Where the cable leaves our stepper motor, something has to grip its jacket so that a 30 N tug never reaches the soldered leads. That is this part.

The cable is round, 7.5 mm across. It passes through a hood that screws down onto the motor's flat wall. Measured from that wall, the hood has a conical socket: 11.2 mm in diameter at the wall, narrowing by 5° a side, 9.4 mm deep. It ends in a floor with a 7.8 mm hole for the cable. Behind the socket the wall has a notch for the leads, about 6.5 mm wide, from 4.5 mm on one side of the cable's axis to beyond the socket's rim on the other. The jacket ends inside the socket, 1.5 mm short of the wall. The part slides along the cable first, then the hood comes down over it, and the two hood screws supply the force. It should also close the outlet against dust and fingers. Indoors, up to 40 °C around the motor, with some oil about. 30,000 a year.

The hood screws can do the gripping if the part is a wedge. It is a cone of NBR, which stands oil, moulded with the socket's own 5° taper but 0.3 mm larger in radius: 11.8 mm at the wide end. As the hood comes down, the wall stops the wide end and the socket squeezes the cone inward onto the jacket all round.

The length is 9 mm, 0.4 mm short of the socket. The rubber still has up to a quarter more volume than the room round the cable, so before the hood seats the jacket must give, or rubber must bulge into the notch and round the leads at the jacket's end. What bulges there adds nothing to the grip.

The bore is 7.5 mm, the cable's own size, so it slides on by hand. Two rounded ribs inside, 3.5 and 6.5 mm from the wide end, stand 0.3 mm into the bore and bite into the jacket. A plain bore would hold by friction alone. Seating and the grip at 30 N remain to be tested.

The part in build123d (millimetres):

```python
"""Cable bush. Drawn free: the hood's taper closes it onto the cable's jacket."""

import math
from build123d import *

SOCKET_D = 11.2
SOCKET_TAPER = 5
BUSH_L = 9
BUSH_SQUEEZE = 0.3  # on the radius
GRIP_RIBS, GRIP_RIB_R, GRIP_RIB_H = (3.5, 6.5), 0.8, 0.3  # they bite into the jacket
CABLE_D = 7.5
ON_BASE = (Align.CENTER, Align.CENTER, Align.MIN)


def slope(angle):
    return math.tan(math.radians(angle))


foot = SOCKET_D / 2 + BUSH_SQUEEZE
with BuildPart() as bush:
    Cone(foot, foot - BUSH_L * slope(SOCKET_TAPER), BUSH_L, align=ON_BASE)
    Hole(CABLE_D / 2)
    with Locations([(0, 0, z) for z in GRIP_RIBS]):
        Torus(CABLE_D / 2 - GRIP_RIB_H + GRIP_RIB_R, GRIP_RIB_R)

result = bush.part
```
